A homogenizer draws sample in at the open end of a tube and shears it between a fast rotor and the tube's wall. Design that tube. Heights are from its open end.

- Rotor: 9.5 mm across, with prongs from 0.8 to 8.8 mm. The radial gap should be 0.2 to 0.3 mm, and the sample must leave sideways.
- Lower bush: 9.86 mm across, from 17.8 to 26.8 mm, put in from below. Sample must reach its top to cool it.
- Upper bush: 9.86 mm across, from 113.5 mm to the tube's upper end at 120 mm, put in from above.
- The shaft between them is 5.98 mm. Its 2 mm cross hole at 94.5 mm must be reachable with a pin.
- A hub holds the tube above 108 mm, in a 13.03 mm socket.
- Liquid stands 40 to 80 mm deep. The tube must vent above it.
- Below that, at most 15 mm across.
- Side load: 10 N at 10 mm.
- Steam at 121 °C, water, ethanol.
- 5,000 a year.

The rotor and two bushes set the inside. The foot is bored to 10 mm, for a 0.25 mm shearing gap. Above it come a 9.8 mm seat that grips the lower bush, a 9 mm bore that stops it, and a second 9.8 mm seat at the top. Tapered lead-ins start both bushes. The outside is 13 mm, within the 15 mm allowed.

Ten slots, 1.2 by 5.5 mm, lie from 2 to 7.5 mm, opposite the prongs, and let the sample out.

Two 4 mm holes go right across. The one at 30.5 mm is covered at the lowest filling and wets the lower bush. The one at 94.5 mm stays above the liquid, vents the tube and admits the pin. It is also the weakest place under side load: 10 × 84.5 = 845 N·mm on 97 mm³, or about 9 MPa.

The tube is turned from 316L, which bears steam and welds well to a hub. Slots are milled and the tube tumbled before the final boring, so their inner edges stay sharp.

CAD program (build123d, mm):

```python
"""Stator tube."""

from build123d import *

TALL = 30
TUBE_D = 13
TUBE_OUT = 108
TUBE_IN = 12
TUBE_BORE = 9
BORE = 10
TUBE_L = TUBE_OUT + TUBE_IN
SLOTS = 10
SLOT_W = 1.2
SLOT_L = 5.5
SLOT_Z = 4.75
PORT_D = 4
PORTS_Z = (30.5, 94.5)
ROTOR_L = 16.5
ROTOR_BACK = 0.8
END_FLOAT = 0.5
BUSH_SEAT = 9.8
BUSH_L = 9
TOP_BUSH_L = 6.5
BUSH_Z = ROTOR_BACK + ROTOR_L + END_FLOAT
TUBE_FOOT = [(BORE + 0.4, 0), (BORE, 0.4), (BORE, BUSH_Z - 0.6), (BUSH_SEAT, BUSH_Z), (BUSH_SEAT, BUSH_Z + BUSH_L), (TUBE_BORE, BUSH_Z + BUSH_L)]
TUBE_HEAD = [(BUSH_SEAT + 0.4, TUBE_L), (BUSH_SEAT, TUBE_L - 0.6), (BUSH_SEAT, TUBE_L - TOP_BUSH_L), (TUBE_BORE, TUBE_L - TOP_BUSH_L - 1)]


def turned(outside, inside=None, grooves=()):
    """A round piece about z from its outlines, less its grooves."""
    inside = inside or [(0, outside[0][1]), (0, outside[-1][1])]
    with BuildPart() as piece:
        with BuildSketch(Plane.XZ):
            Polygon(*[(d / 2, z) for d, z in outside + inside[::-1]], align=None)
            for d, z, width in grooves:
                with Locations((d / 2, z)):
                    Rectangle(TALL, width, align=Align.MIN, mode=Mode.SUBTRACT)
        revolve(axis=Axis.Z)
    return piece.part


with BuildPart() as tube:
    add(turned([(TUBE_D - 0.6, 0), (TUBE_D, 0.3), (TUBE_D, TUBE_L - 0.3), (TUBE_D - 0.6, TUBE_L)], TUBE_FOOT + TUBE_HEAD[::-1]))
    with BuildSketch(*[Plane.YZ.rotated((0, 0, 360 * k / SLOTS)) for k in range(SLOTS)]):
        with Locations((0, SLOT_Z)):
            SlotOverall(SLOT_L, SLOT_W, rotation=90)
    extrude(amount=TUBE_D, mode=Mode.SUBTRACT)
    with Locations(*[(0, 0, z) for z in PORTS_Z]):
        Cylinder(PORT_D / 2, TUBE_D + 2, rotation=(0, 90, 0), mode=Mode.SUBTRACT)

result = tube.part
```
